The disc drives and interlocks an earthing shaft. Origin: shaft axis; angles anticlockwise from the front, switch open. It turns +95° to close, plus 3° of wind-up.

- Shaft: 21 hexagon, corner at 0°.
- Two 10 mm driving pins, radius 21, at 20° and 200°, bring 250 N m. They stand on the disc's front and are plug welded from behind; the door-bolt pin stands on its back and is plug welded from the front.
- A second disc, radius 70, turns in the same plane 119 above. It belongs to the disconnector, and may turn only with our switch open. Ours may turn only with the disconnector open, when that disc shows ours its own hollow.
- A fixed stop, 13 across, stands at radius 36, -45°.
- A 6 mm door-bolt pin: radius 30, 42.5°.
- Two flags, each on two M4 screws 32 out and 6 either side of 173° and 78°.
- With the switch closed, a pawl pivoting at (-66, -49) swings up and props the disc against opening. Its flat end stands 38 from the pivot, facing 15° below horizontal, from 6 above to 25.5 below that line.

Room: 7 thick. 500 a year.

With a radius of 70 the discs overlap by 21, so neither turns unless the other offers a hollow. Ours is at the top when open, cut to 71.2 for 1.2 of play.

The torque enters by two pins, at 250 / (2 x 0.021) = 6 kN each, or 94 MPa on a thickness of 6.35. It leaves by the hexagon, where pressure peaks near 540 MPa at the corners. Mild steel would yield there, and so would annealed 42CrMo4, so the disc is 42CrMo4 quenched and tempered, which yields near 900 MPa. This steel cracks beside a weld made cold, so the disc is preheated to about 300 °C for the pins' plug welds and stress-relieved after them.

A curved slot, 14 wide, runs round the stop. Its end meets the stop when open; the other end lies 3° beyond closed, so that the shaft can wind up first.

For the pawl the rim has a step, cut to the pawl's outline with 1.2 of play and turned back by 95°, so it faces the pawl only when closed. The pawl pushes 64 from the axis, so 250 N m gives 3.9 kN.

All of this is one flat outline, laser-cut with its holes, but for three things. The hexagon has only 0.05 of play, finer than a laser holds, so it is cut small and wire-eroded to size after welding. The three pins' holes have the same play, and are drilled and reamed before welding. The flags' four holes are drawn at the thread's outside diameter of 4; they are drilled 3.3 and tapped M4, because a laser would harden their walls.

The part in build123d (millimetres):

```python
"""Earthing disc. With the switch closed, the step in its rim lies before the door pawl's end."""

from math import cos, degrees, radians, sin, sqrt, atan2
from build123d import *

def polar(origin, radius, angle):
    return Vector(origin) + Vector(radius * cos(radians(angle)), radius * sin(radians(angle)))


def bearing(start, end):
    return degrees(atan2(end.Y - start.Y, end.X - start.X))


ZERO = Vector(0, 0)
T6 = 6.35
RUN = 0.05
SLOT_PLAY = 0.5
ISO = Vector(0, 529)
EARTH = Vector(0, 410)
EARTH_SWING = 95
WIND_UP = 3  # a hand shaft twists by up to so many degrees, and its handle can go as far past closed
PIN_D = 10
WINDOWS = [Vector(16, 842), Vector(-12, 794), Vector(-64, 524), Vector(-64, 418)]
DISC_R = 70
DISC_T = T6
STOP_R = 36
STOP_ANGLES = (45, -45)
DISC_HEX = 21
STOP_HEAD = 13
DOG_R = 21
DOG_ANGLES = (20, 200)
DOGS = [polar(EARTH, DOG_R, angle) for angle in DOG_ANGLES]
NOTCH_PLAY = 1.2
DOOR_PIN = polar(EARTH, 30, 90 - EARTH_SWING / 2)
SLIDE_PIN = 6
DOOR_PAWL = Vector(-66, 361)
DOOR_PAWL_LONG = 38
DOOR_PAWL_ANGLE = -15
FLAG_ANGLES, FLAG_SCREWS = [bearing(ISO, WINDOWS[2]), bearing(EARTH, WINDOWS[3])], [Vector(32, z) for z in (-6, 6)]


def outline(corners, datum=ZERO):
    """A polygon through (u, v) or (u, v, corner radius), measured from the datum."""
    points = [Vector(c[0], c[1]) - datum for c in corners]
    with BuildSketch() as sketch:
        Polygon(*points, align=None)
        for radius in {c[2] for c in corners if len(c) > 2}:
            rounded = [p for p, c in zip(points, corners) if c[2:] == (radius,)]
            fillet([v for v in sketch.vertices() if any((Vector(v) - p).length < 1e-4 for p in rounded)], radius)
    return sketch.sketch


def uv(point, *radius):
    return (point.X, point.Y, *radius)


def arc_slot(centre, radius, start, swing, width):
    with BuildSketch() as sketch:
        with BuildLine(mode=Mode.PRIVATE):
            path = CenterArc(centre, radius, start, swing)
        SlotArc(path, width)
    return sketch.sketch


def stop_slot(centre, radius, start, swing, pin):
    """A pin runs clear of its sides, and meets its ends."""
    short = degrees((SLOT_PLAY - RUN) / radius)
    return arc_slot(centre, radius, start + short, swing - 2 * short, pin + 2 * SLOT_PLAY)


def hexagon(flats):
    return outline([uv(polar(ZERO, flats / sqrt(3), 60 * k)) for k in range(6)])


def holes(diameter, places, datum=ZERO):
    """Through holes along z."""
    with Locations(*[Vector(p) - datum for p in places]):
        Hole(diameter / 2)


def interlock_disc(notch, flats, slot, swing, flag):
    """Each disc can turn only while the other shows it its notch. The slot stops the handle, at the closed end only once the shaft has wound up."""
    with BuildSketch() as face:
        Circle(DISC_R)
        with Locations(polar(ZERO, (ISO - EARTH).length, notch)):
            Circle(DISC_R + NOTCH_PLAY, mode=Mode.SUBTRACT)
        add(hexagon(flats), mode=Mode.SUBTRACT)
        add(stop_slot(ZERO, STOP_R, slot - swing, swing + WIND_UP, STOP_HEAD), mode=Mode.SUBTRACT)
    extrude(face.sketch, DISC_T)
    holes(4, [p.rotate(Axis.Z, angle) for angle in (flag, flag - swing) for p in FLAG_SCREWS])


def door_pawl_outline():
    return outline([(-11, 12, 10), (-11, -7.5, 10), (DOOR_PAWL_LONG, -25.5, 9), (DOOR_PAWL_LONG, 6, 1)])


with BuildPart() as disc:
    interlock_disc(90, DISC_HEX + RUN, STOP_ANGLES[1] - WIND_UP, EARTH_SWING, FLAG_ANGLES[1])
    with BuildSketch(Plane.XY.rotated((0, 0, -EARTH_SWING))):
        with Locations(DOOR_PAWL - EARTH):
            add(door_pawl_outline(), rotation=DOOR_PAWL_ANGLE)
        offset(amount=NOTCH_PLAY)
    extrude(amount=DISC_T, mode=Mode.SUBTRACT)
    holes(SLIDE_PIN, [DOOR_PIN], EARTH)
    holes(PIN_D, DOGS, EARTH)

result = disc.part
```
